Owners replace this piece after a crash: it mounts a propeller on the front of a motor's turning cap. Stations z are from the motor's mounting face.

- Cap: flat face at z = 34.1, with a central boss 7.97 mm across and 1.5 high. Three M2.5 threads, 3.4 mm deep, on a 14.5 mm circle at 90°, 210° and 330°.
- Three large air windows in the cap, at 30°, 150° and 270°, begin 7.8 mm from the axis, and three small ones, at 90°, 210° and 330°, begin 10.8 mm from it. They must stay open.
- Propellers: 6 mm bore, hubs 3.5 to 9 mm thick, clamped with 800 N by an M6 × 1 nut that is tapped 12.5 mm deep. They need a square seat, and a way to hold the piece while the nut is tightened to 1 N m.
- Loads: 20 N pull, 0.38 N m torque, and 1.36 N m of bending that reverses as it spins.
- 5,000 a year.

Reversed bending governs, so the piece is 7075-T6 and its neck is a plain 6 mm with no thread: 1,360/21.2 = 64 MPa. Fillets of 0.4 mm at both ends keep the peak to about 130 MPa.

Seat, neck and stud are turned in one chucking, so that the propeller sits square. The seat is the front of a hexagon, 9 mm across flats and 3.5 long, which also takes the spanner.

The stud is 14.8 mm long. Its first 2.3 mm are plain and centre the hub. A 3.5 mm hub leaves 11.3 mm for the nut, which does not bottom. A 9 mm hub leaves 5.1 mm of full thread.

The 21 mm flange has an 8 mm recess for the boss. Bending puts about 2 × 1,360/(3 × 7.25) = 125 N on the most loaded screw, which M2.5 carries. The screw heads are sunk and pass the hexagon's flats. Three ball-shaped scallops lead air into the large windows; the flange ends 0.3 mm short of the small ones.

CAD program (CadQuery, mm):

```python
"""Adapter."""

import math
import cadquery as cq

LEAD_IN = 0.3
CAP_UNDER = 30.7
CAP_FACE = 34.1
WINDOWS = 3
LARGE_WINDOW_ANGLE = 30
SMALL_WINDOW_ANGLE = 90
PILOT_BORE, PILOT_H = 8, 1.5
FLANGE_D, FLANGE_END = 21, 40
SCALLOP_R, SCALLOP_CIRCLE = 6, 27.5
NECK_D, NECK_FILLET = 6, 0.4  # unthreaded: a 12 inch propeller in a turn of 6 rad/s bends it with 64 MPa, 130 in the fillets
HEX_Z, HEX_L, HEX_AF, HEX_ANGLE = 44.2, 3.5, 9, 6  # the propeller's fixed seat; a spanner holds it while the nut is tightened
SEAT_Z = HEX_Z + HEX_L
STUD_D = 6
STUD_FILLET = 0.3
STUD_END = 62.5
STUD_CHAMFER = 0.7
RECESS_DEPTH = PILOT_H + 0.3
SCREW_L = 6
SCREW_CIRCLE = 14.5
SCREW_HOLE_D, COUNTERBORE_D = 2.7, 4.8
SCREW_SEAT_Z = CAP_UNDER + SCREW_L


def polar(radius, angle):
    return radius * math.cos(math.radians(angle)), radius * math.sin(math.radians(angle))


def round_the_axis(count, first=0):
    return [first + 360 * k / count for k in range(count)]


SCREW_HOLES = [polar(SCREW_CIRCLE / 2, a) for a in round_the_axis(WINDOWS, SMALL_WINDOW_ANGLE)]

neck, stud, recess = NECK_D / 2, STUD_D / 2, PILOT_BORE / 2
adapter = (
    cq.Workplane("XZ")
    .polyline([
        (0, CAP_FACE + RECESS_DEPTH), (recess, CAP_FACE + RECESS_DEPTH), (recess, CAP_FACE + LEAD_IN), (recess + LEAD_IN, CAP_FACE),
        (FLANGE_D / 2, CAP_FACE), (FLANGE_D / 2, FLANGE_END), (neck, FLANGE_END), (neck, HEX_Z), (stud, SEAT_Z),
        (stud, STUD_END - STUD_CHAMFER), (stud - STUD_CHAMFER, STUD_END), (0, STUD_END),
    ])
    .close()
    .revolve(360, (0, 0), (0, 1))
)

# Hexagon
hexagon = (
    cq.Workplane("XY", origin=(0, 0, HEX_Z))
    .polygon(6, HEX_AF / math.cos(math.radians(30)))
    .extrude(HEX_L)
    .rotate((0, 0, 0), (0, 0, 1), HEX_ANGLE)
)
adapter = adapter.union(hexagon)

for z, r, radius in ((FLANGE_END, neck, NECK_FILLET), (HEX_Z, neck, NECK_FILLET), (SEAT_Z, stud, STUD_FILLET)):
    root = cq.selectors.BoxSelector((-r - 0.1, -r - 0.1, z - 0.1), (r + 0.1, r + 0.1, z + 0.1), boundingbox=True)
    adapter = adapter.edges(root).fillet(radius)

# Scallops lead the air into the cap's large windows
scallops = (
    cq.Workplane("XY", origin=(0, 0, CAP_FACE))
    .pushPoints([polar(SCALLOP_CIRCLE / 2, a) for a in round_the_axis(WINDOWS, LARGE_WINDOW_ANGLE)])
    .sphere(SCALLOP_R)
)
adapter = adapter.cut(scallops)

adapter = (
    adapter.copyWorkplane(cq.Workplane("XY", origin=(0, 0, FLANGE_END)))
    .pushPoints(SCREW_HOLES)
    .cboreHole(SCREW_HOLE_D, COUNTERBORE_D, FLANGE_END - SCREW_SEAT_Z, FLANGE_END - CAP_FACE)
)

result = adapter
```
